Two small servo motors sit side by side in a robot's forearm, and each drives a toothed belt to the wrist. Each needs a plate that fixes it and lets a fitter tension its belt.

Datum: motor shaft, u along the forearm, nearly in line with the belt.
- Motor: 40 mm square flange 5 mm thick, 30 mm pilot, two M4 × 10 screws on a 46 mm circle at 45°. It weighs 0.8 kg.
- The forearm is open round the motor. Support exists on one side only, a pad with three M4 threads at (-15, -33), (15, -33) and (0, -43).
- The next motor's shaft is 53 mm away along u.
- Tension travel: 1.5 mm each way along u.
- Shaft load from the belt: up to 170 N.
- Dry, closed space. Yearly need 800.

With support on one side only, the plate reaches from the motor down over the pad. It is 50 × 70 mm, from 21 mm above the shaft to 49 mm below. That covers the 40 mm flange and leaves metal round the lowest screw, and 50 mm fits the 53 mm spacing.

Three slots, 4.5 mm wide, give 1.5 mm of travel each way. They sit in a triangle, so the plate can't rock on its screws. At about 3 kN, each screw holds 3,000 × 0.15 = 450 N by friction. The belt pulls at the shaft, 36.3 mm above the middle of the three, so it also turns the plate, with 170 × 36.3 = 6,170 N mm. Pull and turning together put about 97 N along u and 179 N across it on each of the two upper screws, 204 N in all, which is less than half of what each holds.

S235 sheet of 5 mm is laser-cut and zinc-plated. The motor's screws reach exactly 5 mm past its flange, so its two holes are tapped M4 through the plate. The pilot hole is 30.3 mm; a closer fit would gain nothing, since the belt is tensioned by moving the plate.

The part in FreeCAD (millimetres):

```python
"""Motor plate."""

import math
import FreeCAD as App
import Part
from FreeCAD import Vector

CLEAR = {3: 3.4, 4: 4.5, 5: 5.5, 6: 6.6, 8: 9, 10: 11, 16: 18}  # holes for screws


def ring(circle, count, start=0):
    return [(circle / 2 * math.cos(math.radians(start + k * 360 / count)), circle / 2 * math.sin(math.radians(start + k * 360 / count))) for k in range(count)]


MOTOR_40 = dict(frame=40, pilot=30, circle=46, holes=2)
MOTOR_PLATE_T = 5
MOTOR_PLATE, MOTOR_PLATE_SCREWS = (50, 70), [(-15, -33), (15, -33), (0, -43)]


def box(width, height, thickness, radius, u=0, v=0):
    block = Part.makeBox(width, height, thickness, Vector(u - width / 2, v - height / 2, 0))
    corners = [e for e in block.Edges if e.BoundBox.ZLength > thickness / 2]
    return block.makeFillet(radius, corners)


def oblong(a, b, radius, height):
    """A slot from centre a to centre b."""
    a, b = Vector(*a), Vector(*b)
    along = (b - a).normalize() * radius
    across = Vector(-along.y, along.x, 0)
    wire = Part.Wire([
        Part.LineSegment(a - across, b - across).toShape(),
        Part.Arc(b - across, b + along, b + across).toShape(),
        Part.LineSegment(b + across, a + across).toShape(),
        Part.Arc(a + across, a - along, a - across).toShape(),
    ])
    return Part.Face(wire).extrude(Vector(0, 0, height))


def holes(diameter, height, spots=((0, 0),)):
    return [Part.makeCylinder(diameter / 2, height, Vector(u, v, 0)) for u, v in spots]


def motor_bolts(motor):
    return ring(motor["circle"], motor["holes"], 45)


plate = box(*MOTOR_PLATE, MOTOR_PLATE_T, 4, 0, MOTOR_40["frame"] / 2 - MOTOR_PLATE[1] / 2 + 1)
plate = plate.cut(holes(MOTOR_40["pilot"] + 0.3, MOTOR_PLATE_T))
plate = plate.cut(holes(4, MOTOR_PLATE_T, motor_bolts(MOTOR_40)))
plate = plate.cut([oblong((u - 1.5, v, 0), (u + 1.5, v, 0), CLEAR[4] / 2, MOTOR_PLATE_T) for u, v in MOTOR_PLATE_SCREWS])

result = plate
Part.show(result)
```
